Air duct of a through-wall fan, joined behind its wall plate. Depths run back from the plate's face; angles run anticlockwise from the right, seen from the room.

- Plate: collar of 148.4 mm bore, straight from 3.4 to 11 mm deep, opening to the front over a 2.4 mm radius.
- Fan wheel: 139 mm across, 17 to 40 mm deep. Keep 3 mm clear.
- Motor bracket: three M4 screws from outside at 0, 120 and 240°, 80.5 mm deep.
- Damper ring: 146.6 mm across, ending 141 mm deep. A flat at 170°, 72.4 mm from the axis, leaves room for a seam. Four 3.5 mm screws at 0, 90, 180 and 270°, 135 mm deep.
- Cord grommet for an 11 mm hole at 103°, 80 mm deep.
- Outside: a 160 mm wall hole, or a 150 mm flexible hose clipped over the rear.
- Damp air. The fan is held up in one hand, so weight counts.
- Yearly number: 60,000.

The neighbours fix a tube of about 148 mm. I roll it from 0.5 mm DC01 steel, pierced flat, and seam weld it; it is coated together with the plate. Drawing a tube this deep would take more than one draw and waste the bottom.

The 5 mm lap has its inner edge stepped inward, so the outside stays nearly round for the hose. That edge lies 72.9 mm from the axis, 3.4 mm clear of the wheel. The seam is at 171°, 9° from the nearest hole. There the damper ring's flat passes it with about 0.4 mm to spare; the ring's full 73.3 mm radius would foul the lap.

Two outward beads, 7 mm wide and 1 mm high, stiffen the thin shell at 63 and 126 mm deep. The rear one also holds a clipped hose. It stops 3.4 mm short of the damper's screw holes.

The bracket's holes are 4.8 mm, which leaves play to line up its threads. The tube ends at 143 mm, just past the damper ring. Once it is in the collar, its mouth is flared 50° over the radius, which takes up the play before spot welding.

CAD program (FreeCAD, mm):

```python
"""Duct. Rolled shell with a seam-welded lap and two beads. Once it stands in the collar, its mouth is flared."""

from math import acos, atan2, cos, degrees, hypot, radians, sin

import FreeCAD as App
import Part
from FreeCAD import Vector

DRAW_R = 2.4
RECESS_DEPTH = 1
M4_COARSE = 4.8
REAR_CLEAR = 4.2
DUCT_R, DUCT_END = 74, 143
DUCT_T = 0.5
BORE_R = DUCT_R - DUCT_T
DUCT_START, FLARE = RECESS_DEPTH + DRAW_R, 50  # from here the mouth is flared over the collar's radius
DUCT_EDGE = DUCT_START - DRAW_R * sin(radians(FLARE))
BEADS, BEAD_W, BEAD_H = (63, 126), 7, 1
BEAD_R = (BEAD_W**2 / 16 + BEAD_H**2 / 4) / BEAD_H
SEAM_AT, LAP, JOGGLE_R, JOGGLE_LAND = 171, 5, 10, 0.6  # the inner edge is bent in and lies flat under the outer one
LAP_R = BORE_R - DUCT_T - 0.12  # the weld wheels close this gap
JOGGLE = degrees(acos((LAP_R - JOGGLE_R) / hypot(BORE_R - JOGGLE_R, JOGGLE_LAND)) + atan2(JOGGLE_LAND, BORE_R - JOGGLE_R))
JOGGLE_RUN = LAP / 2 + (BORE_R - JOGGLE_R) * sin(radians(JOGGLE)) - JOGGLE_LAND * cos(radians(JOGGLE))
SHELL_ARC = 360 - JOGGLE + degrees(LAP / 2 / BORE_R)
CORD_AT = 103
CORD_DEPTH = 80
GROMMET_HOLE = 11
FOOT_ANGLES, FOOT_DEPTH = (0, 120, 240), 80.5
REAR_ANGLES, REAR_DEPTH = (0, 90, 180, 270), 135


def polar(r, angle, center=(0, 0)):
    """A point on a circle."""
    return center[0] + r * cos(radians(angle)), center[1] + r * sin(radians(angle))


def bead(start, x, middle, way):
    """A line up to the bead, then its tangent arcs, rising in x; way is 1 up the wall and -1 down it."""
    half = way * BEAD_W / 2
    turn = way * degrees(atan2(2 * BEAD_H, BEAD_W))
    foot_in = polar(BEAD_R, 180 - turn, (x + BEAD_R, middle - half))
    foot_out = polar(BEAD_R, 180 + turn, (x + BEAD_R, middle + half))
    first = Vector(x, 0, middle - half)
    rise = Vector(x + BEAD_H / 2, 0, middle - half / 2)
    crest = Vector(x + BEAD_H, 0, middle)
    fall = Vector(x + BEAD_H / 2, 0, middle + half / 2)
    last = Vector(x, 0, middle + half)
    edges = [
        Part.LineSegment(start, first).toShape(),
        Part.Arc(first, Vector(foot_in[0], 0, foot_in[1]), rise).toShape(),
        Part.Arc(rise, crest, fall).toShape(),
        Part.Arc(fall, Vector(foot_out[0], 0, foot_out[1]), last).toShape(),
    ]
    return edges, last


DUCT_HOLES = [(CORD_AT, CORD_DEPTH, GROMMET_HOLE), *((a, FOOT_DEPTH, M4_COARSE) for a in FOOT_ANGLES), *((a, REAR_DEPTH, REAR_CLEAR) for a in REAR_ANGLES)]

# the girth, drawn with x through the seam: lap, step, land, shell
step_center = (LAP_R - JOGGLE_R, LAP / 2 - JOGGLE_RUN)
seam = App.Rotation(Vector(0, 0, 1), SEAM_AT)
p = [
    seam.multVec(Vector(x, y, 0))
    for x, y in (
        (LAP_R, LAP / 2),
        (LAP_R, LAP / 2 - JOGGLE_RUN),
        polar(JOGGLE_R, -JOGGLE / 2, step_center),
        polar(JOGGLE_R, -JOGGLE, step_center),
        polar(BORE_R, -JOGGLE),
        polar(BORE_R, -JOGGLE - SHELL_ARC / 2),
        polar(BORE_R, -JOGGLE - SHELL_ARC),
    )
]
girth = Part.Wire([
    Part.LineSegment(p[0], p[1]).toShape(),
    Part.Arc(p[1], p[2], p[3]).toShape(),
    Part.LineSegment(p[3], p[4]).toShape(),
    Part.Arc(p[4], p[5], p[6]).toShape(),
])

# the wall's section: up the bore, round the flared mouth and down the outside
lip_mid = polar(DRAW_R, 180 - FLARE / 2, (DRAW_R, -DUCT_START))
lip_end = DRAW_R * (1 - cos(radians(FLARE)))
bore_end = Vector(BORE_R, 0, -DUCT_END)
wall, here = [], bore_end
for b in reversed(BEADS):
    edges, here = bead(here, BORE_R, -b, 1)
    wall += edges
bore_start = Vector(BORE_R, 0, -DUCT_START)
bore_lip = Vector(BORE_R + lip_end, 0, -DUCT_EDGE)
duct_lip = Vector(DUCT_R + lip_end, 0, -DUCT_EDGE)
duct_start = Vector(DUCT_R, 0, -DUCT_START)
wall += [
    Part.LineSegment(here, bore_start).toShape(),
    Part.Arc(bore_start, Vector(BORE_R + lip_mid[0], 0, lip_mid[1]), bore_lip).toShape(),
    Part.LineSegment(bore_lip, duct_lip).toShape(),
    Part.Arc(duct_lip, Vector(DUCT_R + lip_mid[0], 0, lip_mid[1]), duct_start).toShape(),
]
here = duct_start
for b in BEADS:
    edges, here = bead(here, DUCT_R, -b, -1)
    wall += edges
duct_end = Vector(DUCT_R, 0, -DUCT_END)
wall += [
    Part.LineSegment(here, duct_end).toShape(),
    Part.LineSegment(duct_end, bore_end).toShape(),
]
duct = girth.makePipeShell([Part.Wire(wall)], True, False)

for angle, depth, d in DUCT_HOLES:
    hole = Part.makeCylinder(d / 2, 4, Vector(BORE_R - 2, 0, -depth), Vector(1, 0, 0))
    duct = duct.cut(hole.rotated(Vector(0, 0, 0), Vector(0, 0, 1), angle))

result = duct.removeSplitter()
Part.show(result)
```
